- Keeps the eight lead-acid blocks of a slide-out UPS battery module from rattling upward. One pad runs along each side, under the lid.
- Datum: the module's centreline (x), front face (y) and underside (z).
- Above lies a ledge of the lid: underside at z = 112 mm, flat from x = 41 to 45.
- Outside is the lid's skirt, with its inner face at x = 46, from z = 99 up.
- Below are the block tops at z = 102 ± 1. They reach out to x = 45, and run from y = 11 to 571 in steps of 70.
- Live battery tabs stand out to x = 39.8.
- Rivet tails, 4.7 across, stick out of the skirt at y = 13.5 and 561.
- The lid is lowered onto the blocks last. The tray carries their weight.
- 16,000 a year.

The gap between blocks and ledge is 10 mm, give or take 1 mm. A foam strip 12 mm wide, standing on edge, is therefore squeezed by 1 to 3 mm and presses on every block, whatever its height.

It is 5 mm thick. From the skirt that reaches x = 41, where the ledge's flat ends, and leaves 1.2 mm to the live tabs. It still bears on the outer 4 mm of each block.

The broad face is self-adhesive and sticks to the skirt, so the pad hangs in place while the lid comes down.

At 520 mm long and centred on the row, it runs from y = 31 to 551. The first and last blocks are each covered over 50 of their 70 mm, and the nearer rivet tail stays 7.6 mm away.

The outline is flat and plain, so a steel-rule die cuts it from 5 mm foam sheet in one stroke.

CAD program (OpenSCAD, mm):

```openscad
// Top pad. It stands on edge under a ledge of the lid, squeezed by 1 to 3 on blocks of 101 +- 1.
// Drawn lying flat about its own middle: x runs along the module, y is upright, and z = 0 is the face that sticks to the skirt.

$fn = 96;

top_pad = [520, 12, 5];
r = 2;

// A rectangle about the origin, with rounded corners.
module panel(w, h, r) {
    offset(r) square([w - 2 * r, h - 2 * r], center = true);
}

// A flat piece of film, foam, laminate or sheet, lying on z = 0.
module cut_sheet(w, h, t, r) {
    linear_extrude(t) panel(w, h, r);
}

cut_sheet(top_pad.x, top_pad.y, top_pad.z, r);
```
